We need a network socket's rear cover, which takes eight wires. Depths run from the housing's rear face, 17 x 21.4, and heights from its underside (mm).

A board, 14.5 x 18.9 x 1.6, must be held centred on that face. Each of its side edges has a notch 0.6 deep and 5 high, centred at height 9.1, through which a catch can pass. Solder tails project 0.8 behind its middle. From its back stand eight forked terminals, 0.4 thick and 8.8 long, tapering from 2.5 to 1.7 wide. They are 2.95 and 6.05 either side of centre, at heights 3.75 and 17.65. A 110 tool (100 N) seats insulated wires, 1.0 thick, 6.2 behind the board. An optional wire cap must snap on.

The housing's side recesses, floors 7.3 off centre, run 6.1 forward at heights 4.2 to 11.3 and 3.2 forward up to 16.7. Each has a window 3.6 high, centred at 9.1, its rear edge 4.7 forward. A tongue, 14.4 x 1.1, projects 1.5 at the top. Cable pull: 90 N. Indoors, UL 94 V-0; 1,000,000 yearly.

The wire slots open backward. So I injection mould the block in PC V0, with the mould opening in that direction and 0.5 degree of draft.

Two banks carry four slots each. A slot is 0.8 wide only at its outer and inner faces, where it pinches the 1.0 insulation as strain relief. Between these lips it widens to 1.05. A guide 2.3 x 0.6 crosses it, so the fork is steadied but can spread. The flared mouths leave a pointed pillar that parts each twisted pair.

Stepped side tabs match the recesses, so the block can't go on upside down. Their barbs catch by 0.45. Each has a square land 0.3 x 3.2, so a 90 N pull gives 90 / (2 × 0.3 × 3.2) = 47 MPa, under PC's yield of about 60. A raked root beside each land takes up the play. Four small ribs crush by 0.1 on the board and hold it against the housing.

The model, in CadQuery:

```python
"""Terminal block. y runs backward, with the housing's rear face at y = 20.8; z is the height from its underside, and x = 0 its middle."""

from math import radians, tan

import cadquery as cq

DRAFT, SHUT_DRAFT = 0.5, 3  # the mould opens along y; the steeper draft is for the ways behind the barbs
SLOPE = tan(radians(DRAFT))
PLAY, CLICK = 0.1, 0.2  # a side, at sliding faces; behind a catch
WALL, FACE_T = 1.1, 1.2
WIDTH, HEIGHT, CORNER_R, SIDE_R, EDGE_R = 17, 21.4, 1.0, 0.5, 0.3
SEAM_Y = 20.8
TONGUE_W, TONGUE_L = 14.4, 1.5
BOARD_W = 14.5
BOARD_H = 18.9
BOARD_T = 1.6
BOARD_PLAY = 0.15
BOARD_Y = SEAM_Y + BOARD_T  # its back
COLLAR_Y, LENGTH = 25.3, 35
BANK_T, BANK_GAP, BANK_R = 4.3, 9.6, 1.6
BANK_Z = [HEIGHT / 2 + side * (BANK_GAP + BANK_T) / 2 for side in (-1, 1)]
SLOT_X, SLOT_W = [-6.05, -2.95, 2.95, 6.05], 0.8
PAIR_X, PAIR_PITCH = (SLOT_X[2] + SLOT_X[3]) / 2, SLOT_X[3] - SLOT_X[2]
TAB_Y, TAB_Z, TAB_STEP_Y, TAB_STEP_Z, TAB_TOP = 14.8, 4.3, 17.7, 11.2, 16.6
RECESS_W, RECESS_D, CAP_CATCH_Y, CAP_CATCH_D = 2.0, 1.6, 30, 0.3  # seat of an optional wire cap
SLOT_Y, MOUTH_W, MOUTH_L, PLATE_T, LEDGE = 27.8, 2.5, 1.1, 1.5, 0.7
WIRE_ROOM, GRIP_L, ANVIL_H, GUIDE_W = 1.05, 0.7, 0.3, 2.3
RIB_X, RIB_W, RIB_CRUSH = 4.5, 0.5, 0.1
TAB_X, BARB_H, BARB_L, BARB_W, BARB_Z, BARB_LAND = BOARD_W / 2 + BOARD_PLAY, 0.55, 1.3, 3.2, 9.1, 0.3
IDC_T = 0.4


def prism(w, z0, z1, big, small, x=0, r=0, at=None, draft=DRAFT):
    """A drafted bar along y, from its big end to its small one; w, z0 and z1 hold at y = at, or at the big end."""
    way = 1 if small > big else -1
    grow = 0 if at is None else way * (at - big) * tan(radians(draft))
    section = cq.Sketch().rect(w + 2 * grow, z1 - z0 + 2 * grow)
    if r:
        section = section.vertices().fillet(r + grow)
    plane = cq.Plane(origin=(x, big, (z0 + z1) / 2), xDir=(1, 0, 0), normal=(0, way, 0))
    return cq.Workplane(plane).placeSketch(section).extrude(abs(small - big), taper=draft)


def profile(points, x0=-WIDTH, x1=WIDTH):
    """A side outline of (y, z) points, extruded from x0 to x1."""
    return cq.Workplane("YZ", origin=(x0, 0, 0)).polyline(points).close().extrude(x1 - x0)


def tab_outline(gap=0, lean=0):
    """The block's stepped side tab: gap larger all round, and drafted by lean toward its tip."""
    low, step, top = TAB_Z - gap, TAB_STEP_Z + gap, TAB_TOP + gap
    return [(SEAM_Y, low), (TAB_Y - gap, low + lean), (TAB_Y - gap, step - lean), (TAB_STEP_Y - gap, step), (TAB_STEP_Y - gap, top - lean), (SEAM_Y, top)]


def block_room():
    """All that is hollowed out of the terminal block from the front"""
    low, high, floor = (HEIGHT - BOARD_H) / 2, (HEIGHT + BOARD_H) / 2, COLLAR_Y - PLATE_T
    face = BANK_Z[1] + BANK_T / 2
    # coring of the middle pillar, open to the outside up to the cap's catch
    coring = (
        prism(RECESS_W, face - BANK_T + FACE_T, HEIGHT, SEAM_Y, CAP_CATCH_Y, at=CAP_CATCH_Y)
        .cut(profile([(SEAM_Y, face + PLAY), (COLLAR_Y, face), (CAP_CATCH_Y, face - CAP_CATCH_D), (CAP_CATCH_Y, HEIGHT + 1), (SEAM_Y, HEIGHT + 1)]))
        .mirror("XY", (0, 0, HEIGHT / 2), union=True)
    )
    throat = SLOT_Y - WALL
    # funnel: takes the roots of a pair of terminals, and leads each into its guide
    funnel = prism(2 * (TAB_X - PAIR_X), -WALL, WALL, floor, throat)
    for side in (-1, 1):
        funnel = funnel.union(prism(GUIDE_W, -WALL, WALL, floor, SLOT_Y, x=side * PAIR_PITCH / 2, at=SLOT_Y))
    funnel = funnel.intersect(profile([(floor, -0.7), (SLOT_Y, -IDC_T / 2 - PLAY), (SLOT_Y, IDC_T / 2 + PLAY), (floor, 0.7)]))
    # the board's pocket, the seat of the housing's tongue, and room for the solder tails
    room = (
        prism(2 * TAB_X, low - BOARD_PLAY, high + BOARD_PLAY, SEAM_Y, BOARD_Y + CLICK, r=EDGE_R)
        .union(prism(TONGUE_W + 2 * PLAY, high - 1, HEIGHT + PLAY, SEAM_Y, SEAM_Y + TONGUE_L + PLAY))
        .union(prism(2 * TAB_X, low + LEDGE, high - LEDGE, SEAM_Y, floor, r=EDGE_R))
    )
    for x in (-PAIR_X, PAIR_X):
        for z in BANK_Z:
            room = room.union(funnel.translate((x, 0, z)))
    return room.union(coring)


def crush_ribs():
    """Four ridges on the block's ledges, which clamp the board against the housing"""
    return (
        cq.Workplane("XY", origin=(RIB_X, BOARD_Y, (HEIGHT - BOARD_H) / 2 - 2 * BOARD_PLAY))
        .polyline([(0, -RIB_CRUSH), (RIB_W / 2, CLICK), (-RIB_W / 2, CLICK)])
        .close()
        .extrude(LEDGE + BOARD_PLAY)
        .mirror("YZ", (0, 0, 0), union=True)
        .mirror("XY", (0, 0, HEIGHT / 2), union=True)
    )


def barb_windows():
    """Ways through the block's plate, by which the backs of the barbs are moulded"""
    back, edge = TAB_Y + BARB_L - CLICK, TAB_X + (SEAM_Y - TAB_Y - BARB_L) * SLOPE
    return (
        prism(WALL, BARB_Z - BARB_W / 2, BARB_Z + BARB_W / 2, COLLAR_Y, back, x=edge - WALL / 2, at=back, draft=SHUT_DRAFT)
        .mirror("YZ", (0, 0, 0), union=True)
        .intersect(prism(2 * edge, 0, HEIGHT, COLLAR_Y, back, at=back))
    )


def terminal_bank():
    """A bank about z = 0, its outer face up: four wire slots, each crossed by the guide of a terminal."""
    root, top = COLLAR_Y - 2 * SIDE_R, BANK_T / 2
    bank = (
        prism(WIDTH - 2 * (COLLAR_Y - SEAM_Y) * SLOPE, -top, top, root, LENGTH, at=COLLAR_Y)
        .faces(">Y").edges("|X").fillet(BANK_R)
    )
    bank = bank.edges().filter(lambda e: abs(e.Center().x) > WIDTH / 3 and e.Center().y > COLLAR_Y).fillet(SIDE_R)
    for x in (-PAIR_X, PAIR_X):  # ledges level with the slots' floors, on which the tool cuts the wire
        bank = bank.union(prism(PAIR_PITCH + MOUTH_W - WALL, 0, top + ANVIL_H, root, SLOT_Y, x=x))
    for x in SLOT_X:
        bank = bank.cut(prism(SLOT_W, -BANK_T, BANK_T, LENGTH, SLOT_Y, x=x, at=(SLOT_Y + LENGTH) / 2))
        # only a lip at each face pinches the insulation; the guide leaves the fork room to spread
        bank = bank.cut(prism(WIRE_ROOM, GRIP_L - top, top - GRIP_L, LENGTH, SLOT_Y, x=x, at=SLOT_Y))
        bank = bank.cut(prism(GUIDE_W, -IDC_T / 2 - PLAY, IDC_T / 2 + PLAY, LENGTH, SLOT_Y, x=x, at=SLOT_Y))
        # the slots' mouths leave a pointed pillar that splits each pair
        mouth = (
            cq.Workplane("XY", origin=(x, LENGTH, 0))
            .polyline([(-MOUTH_W / 2, 0), (-SLOT_W / 4, -MOUTH_L), (SLOT_W / 4, -MOUTH_L), (MOUTH_W / 2, 0)])
            .close()
            .extrude(BANK_T, both=True)
        )
        bank = bank.cut(mouth)
    # recess, with a ramp up to the cap's catch
    recess = profile([(COLLAR_Y, top), (CAP_CATCH_Y, top - CAP_CATCH_D), (CAP_CATCH_Y + 0.6, top - CAP_CATCH_D - PLAY), (CAP_CATCH_Y + 2, top - RECESS_D),
                      (LENGTH, top - RECESS_D - PLAY), (LENGTH, top)], -RECESS_W / 2, RECESS_W / 2)
    return bank.cut(recess)


bank, room, windows, ribs = terminal_bank(), block_room(), barb_windows(), crush_ribs()
lean, back, crest = (SEAM_Y - TAB_Y) * SLOPE, TAB_Y + BARB_L, TAB_X - BARB_H
tabs = (
    prism(WIDTH, 0, HEIGHT, SEAM_Y, TAB_Y)
    .intersect(profile(tab_outline(lean=lean)))
    .cut(prism(2 * TAB_X, 0, HEIGHT, TAB_Y, SEAM_Y, at=SEAM_Y))
)
# barbs: a square land catches with room to spare, and a raked root takes up the play
barbs = (
    cq.Workplane("XY", origin=(0, 0, BARB_Z))
    .polyline([(TAB_X + lean, TAB_Y), (TAB_X + BARB_H, back), (TAB_X - PLAY, back), (crest + BARB_LAND, back - CLICK),
               (crest, back - CLICK), (crest, back - 2 * CLICK)])
    .close()
    .extrude(BARB_W / 2, both=True)
    .mirror("YZ", (0, 0, 0), union=True)
)
block = (
    prism(WIDTH, 0, HEIGHT, SEAM_Y, COLLAR_Y, r=CORNER_R)
    .faces(">Y").edges().fillet(EDGE_R)
    .union(bank.rotate((0, 0, 0), (0, 1, 0), 180).translate((0, 0, BANK_Z[0])))
    .union(bank.translate((0, 0, BANK_Z[1])))
    .union(tabs)
    .cut(room)
    .cut(windows)
    .union(ribs)
    .union(barbs)
)

result = block
```
